The spray tank hangs between a drone's legs and carries the battery on top and the pump below. It holds 10 litres of farm chemicals. Datum: the ground under the aircraft's centre, y aft, z up.

- Hangers: four feet with M5 screws at x = ±152, y = -49.5 and 90.5, z = 251, on faces leaning in 20 degrees toward the top.
- Legs: 349 mm between them at z = 200, closing in at the same 20 degrees.
- Battery tray: 168 mm wide, underside at z = 254, M5 screws at x = ±60, y = -86.5 and 140.5. Its rear edge is at y = 151.
- Pump plate: top face at z = 120, M5 screws at x = ±40, y = -90 and -12.
- Pump motor: its turning case, 44 mm across with a 3 mm chamfer round the top, stands up through the plate at x = 0, y = -140, to z = 136.5.
- Caps: S75 x 6 filler on top, behind the tray; S60 x 6 outlet at y = 40, mouth at z = 104.

Battery 4 kg, pump 0.5 kg, landings at 3 g. 2,000 a year.

HDPE stands the chemicals. At 2,000 a year I mould it rotationally: the tool costs less than one for blow moulding, and threaded inserts can be moulded in.

Each M5 point is a blind insert, with the 3 mm wall closed round it, so only the two necks pierce the tank. There are twelve: four each for the hangers, the tray and the pump plate. The front face has none, as nothing on the drone screws to it and two more would be needless cost. Full, with battery and pump, about 16 kg hangs on four feet. At 3 g that is some 120 N each, mostly across the insert. The inserts' faces stand 2 mm proud, so the neighbours bear on metal.

The upper flanks lean 20 degrees, parallel to the legs, and the tank is 327 mm wide at most. A trough 18 mm deep lowers the battery between two shoulders. Below the widest line the sides slope in toward the floor and outlet; the front slope clears the pump motor by 3 mm. A shallow swage stiffens each lower flank.

Length makes up the volume: 433 mm gives about 10.2 litres by estimate. The necks are moulded closed and routed open.

The part in CadQuery (millimetres):

```python
"""Tank. The wall closes over every insert, so that only the necks pierce it."""

import math
import cadquery as cq

SKID_X = 248
LEG_Y = 70
SPLAY = 20
FOAM_D = 54
SKID_Z = FOAM_D / 2
LUG_ALONG = 243
LUG_FOOT = 13.5
LUG_REACH = 20.5
TANK_BOTTOM, TANK_BELT, TANK_TROUGH, TANK_TOP = 122, 208, 252, 270
TANK_WALL, TANK_R, TROUGH_X = 3, 12, 88
SWAGE_R, SWAGE_DEPTH = 16, 3
INSERT_FLATS, INSERT_HEAD, INSERT_DEPTH, INSERT_WAIST_D, INSERT_WAIST = 9, 2, 9, 7, (-4.5, -6.5)
TANK_X = SKID_X - (TANK_BELT - SKID_Z) * math.tan(math.radians(SPLAY)) - (LUG_FOOT + INSERT_HEAD) / math.cos(math.radians(SPLAY))
TANK_SIDES = [((0, -159), -90, 6, 31), ((TANK_X, -84), -45, 18, 38), ((TANK_X, 0), 0, SPLAY, 49), ((TANK_X, 105), 33, 8, 42), ((0, 275), 90, 6, 60)]
FILLER_Y, FILLER_D, OUTLET_Y, OUTLET_D = 208, 75, 40, 60  # S75 x 6 and S60 x 6 buttress necks
NECK_H = TANK_TOP - TANK_TROUGH
NECK_PITCH = 6
NECK_THREAD_DEPTH = 2.5
NECK_TURNS = 1.5
NECK_LEAD_IN = 4
STRAINER_RIM = 1
BATTERY, BATTERY_Y = (152, 210, 86), 27
STOP_D = 14
STOP_PLAY = 1.5
TRAY_SCREWS = [(x, BATTERY_Y + side * ((BATTERY[1] + STOP_D) / 2 + STOP_PLAY)) for x in (-60, 60) for side in (-1, 1)]
PUMP_PLATE_SCREWS = [(x, y) for x in (-40, 40) for y in (-90, -12)]


def sin(angle):
    return math.sin(math.radians(angle))


def cos(angle):
    return math.cos(math.radians(angle))


def tan(angle):
    return math.tan(math.radians(angle))


# under the lugs' feet, on the upper flanks; feet aft, evenly about the load
LUG_Z = SKID_Z + LUG_ALONG * cos(SPLAY) - (LUG_FOOT + INSERT_HEAD) * sin(SPLAY)
LUG_X = TANK_X - (LUG_Z - TANK_BELT) * tan(SPLAY)
INSERTS = [
    *[cq.Location(cq.Plane((side * LUG_X, y + LUG_REACH, LUG_Z), (0, 1, 0), (side * cos(SPLAY), 0, sin(SPLAY))))
      for side in (1, -1) for y in (-LEG_Y, LEG_Y)],
    *[cq.Location((x, y, TANK_TROUGH)) for x, y in TRAY_SCREWS],
    *[cq.Location((x, y, TANK_BOTTOM), (1, 0, 0), 180) for x, y in PUMP_PLATE_SCREWS],
]
NECKS = [
    (cq.Location((0, FILLER_Y, TANK_TROUGH + NECK_H)), FILLER_D),
    (cq.Location((0, OUTLET_Y, TANK_BOTTOM - NECK_H), (1, 0, 0), 180), OUTLET_D),
]


def tank_skin(inset=0):
    skin = cq.Workplane("XY", origin=(0, 0, TANK_BOTTOM)).box(400, 700, TANK_TOP - TANK_BOTTOM, centered=(True, True, False))
    for (x, y), facing, above, below in TANK_SIDES:
        for side in (1, -1) if x else (1,):
            for lean in (above, -below):
                normal = (side * cos(facing) * cos(lean), sin(facing) * cos(lean), sin(lean))
                plane = cq.Plane((side * x, y, TANK_BELT), (-sin(facing), side * cos(facing), 0), normal)
                skin = skin.cut(cq.Workplane(plane).rect(2000, 2000).extrude(1000))
    trough = (
        cq.Workplane("XZ")
        .polyline([(TROUGH_X, TANK_TROUGH), (TROUGH_X + 30, TANK_TROUGH + 30),
                   (-TROUGH_X - 30, TANK_TROUGH + 30), (-TROUGH_X, TANK_TROUGH)])
        .close()
        .extrude(400, both=True)
    )
    skin = skin.cut(trough).edges().fillet(TANK_R)
    if inset:
        shells = skin.solids().shell(-inset).shells().vals()
        inner = min(shells, key=lambda shell: shell.Area())
        skin = cq.Workplane(obj=cq.Solid.makeSolid(inner))
    flank, z = TANK_SIDES[2][3], (TANK_BOTTOM + TANK_BELT) / 2
    out = SWAGE_R - SWAGE_DEPTH
    for side in (1, -1):  # a swage stiffens each flank
        x = TANK_X - (TANK_BELT - z) * tan(flank) + out * cos(flank)
        swage = (
            cq.Workplane("XZ", origin=(side * x, 0, z - out * sin(flank)))
            .circle(SWAGE_R + inset)
            .extrude(300, both=True)
        )
        skin = skin.cut(swage)
    return skin


def buttress_thread(d, turns):
    """The right-hand ridge of a neck with its mouth at z = 0, in half turns; the steep flank faces away from the mouth."""
    root, crest = d / 2 - NECK_THREAD_DEPTH - 0.5, d / 2
    helix = cq.Wire.makeHelix(NECK_PITCH, NECK_PITCH / 2, root)
    ridge = (
        cq.Workplane("XZ")
        .polyline([(root, -1.3), (crest, -0.8), (crest, 0.8), (root, 2.3)])
        .close()
        .sweep(helix, isFrenet=True)
    )
    return [
        ridge.val().moved(cq.Location((0, 0, -NECK_LEAD_IN - k * NECK_PITCH / 2), (0, 0, 1), 45 - 180 * k))
        for k in range(1, int(2 * turns) + 1)
    ]


def make_neck(d):
    """A closed neck with its mouth at z = 0."""
    neck = cq.Workplane("XY").circle(d / 2 - NECK_THREAD_DEPTH).extrude(-NECK_H)
    for ridge in buttress_thread(d, NECK_TURNS):
        neck = neck.union(cq.Workplane(obj=ridge))
    return neck


def neck_bore(d):
    """The strainer's seat, the bore and the chamfer inside the tank."""
    r = d / 2 - NECK_THREAD_DEPTH - TANK_WALL
    inside = -NECK_H - TANK_WALL
    return (
        cq.Workplane("XZ")
        .polyline([(0, 0), (r + STRAINER_RIM, 0), (r + STRAINER_RIM, -STRAINER_RIM), (r, -STRAINER_RIM),
                   (r, inside + 2), (r + 2, inside), (r, inside), (r, inside - TANK_WALL), (0, inside - TANK_WALL)])
        .close()
        .revolve(360, (0, 0), (0, 1))
    )


def hexagon(flats, z, height):
    return cq.Workplane("XY", origin=(0, 0, z)).polygon(6, flats / cos(30)).extrude(height)


def make_tank_insert():
    """A blind insert for moulding in: its hexagon takes the screw's torque and its waist the pull. The wall's face is z = 0."""
    top, bottom = INSERT_WAIST
    waist = (
        cq.Workplane("XY", origin=(0, 0, bottom))
        .circle(INSERT_WAIST_D)
        .circle(INSERT_WAIST_D / 2)
        .extrude(top - bottom)
    )
    return hexagon(INSERT_FLATS, -INSERT_DEPTH, INSERT_DEPTH + INSERT_HEAD).cut(waist)


cover = hexagon(INSERT_FLATS + 2 * TANK_WALL, -1, 1 - INSERT_DEPTH - TANK_WALL).edges("not >Z").fillet(TANK_WALL)
fitting = make_tank_insert()

# As it leaves the mould, with its necks still closed.
tank = tank_skin()
for mouth, d in NECKS:
    tank = tank.union(cq.Workplane(obj=make_neck(d).val().moved(mouth)))

tank = tank.cut(tank_skin(TANK_WALL))
for mouth, d in NECKS:
    tank = tank.cut(cq.Workplane(obj=neck_bore(d).val().moved(mouth)))
for place in INSERTS:
    tank = tank.union(cq.Workplane(obj=cover.val().moved(place)))
    tank = tank.cut(cq.Workplane(obj=fitting.val().moved(place)))

result = tank
```
